On both sides of a white microscope body a knob turns a drum inside. Between body and knob a bronze bush stands out, 16 mm in diameter, and looks unfinished. We want a cover around it that fills the space, hides the open mouth of the knob and keeps dust out.

Measured outwards from a machined face on the body, 24 mm across, the painted wall stands out by up to 0.8 mm, the bush ends at 9 mm and the knob's 46 mm rim turns at 8.4 mm. A spring plunger in the body, 19 mm from the axis, must still be adjustable with a screwdriver when the knob is off. The cover carries no load, but a knob may brush it. Two per microscope, 6,000 a year.

With no load to carry, and a knob that may rub on it, the cover is white acetal: it slides well and needs no paint. It is a plain disc with one hole, so it is turned from rod and drilled.

The bore is 15.9 mm and presses on the 16 mm bush, which both holds and centres the cover. A step 22 mm in diameter and 1.2 mm high seats on the body's machined face. It holds the wide part at least 0.4 mm off the painted wall, so the cover sits square whatever the paint's thickness.

The outside is 48 mm, 1 mm more than the knob's rim all round, which hides the mouth of the knob. The total height of 7.8 mm leaves 0.6 mm to the turning rim. A 6.5 mm hole, 19 mm from the axis, lets a screwdriver through to the plunger.

CAD program (CadQuery, mm):

```python
"""Bearing sleeve."""

import cadquery as cq

DETENT_R = 19
DRUM_BUSH_D = 16
SPOT_D = 24
SLEEVE_H = 7.8
SLEEVE = [(SPOT_D - 2, 0), (SPOT_D - 2, 1.2), (48, 1.2), (48, SLEEVE_H - 0.5), (47, SLEEVE_H)]
SLEEVE_BORE = [(DRUM_BUSH_D - 0.1, 0), (DRUM_BUSH_D - 0.1, SLEEVE_H)]

blank = (
    cq.Workplane("XZ")
    .polyline([(d / 2, z) for d, z in SLEEVE + SLEEVE_BORE[::-1]])
    .close()
    .revolve(360, (0, 0, 0), (0, 1, 0))
)

result = (
    blank.faces(">Z")
    .workplane(origin=(0, 0, 0))
    .pushPoints([(DETENT_R, 0)])
    .hole(6.5)  # the detent is set through it
)
```
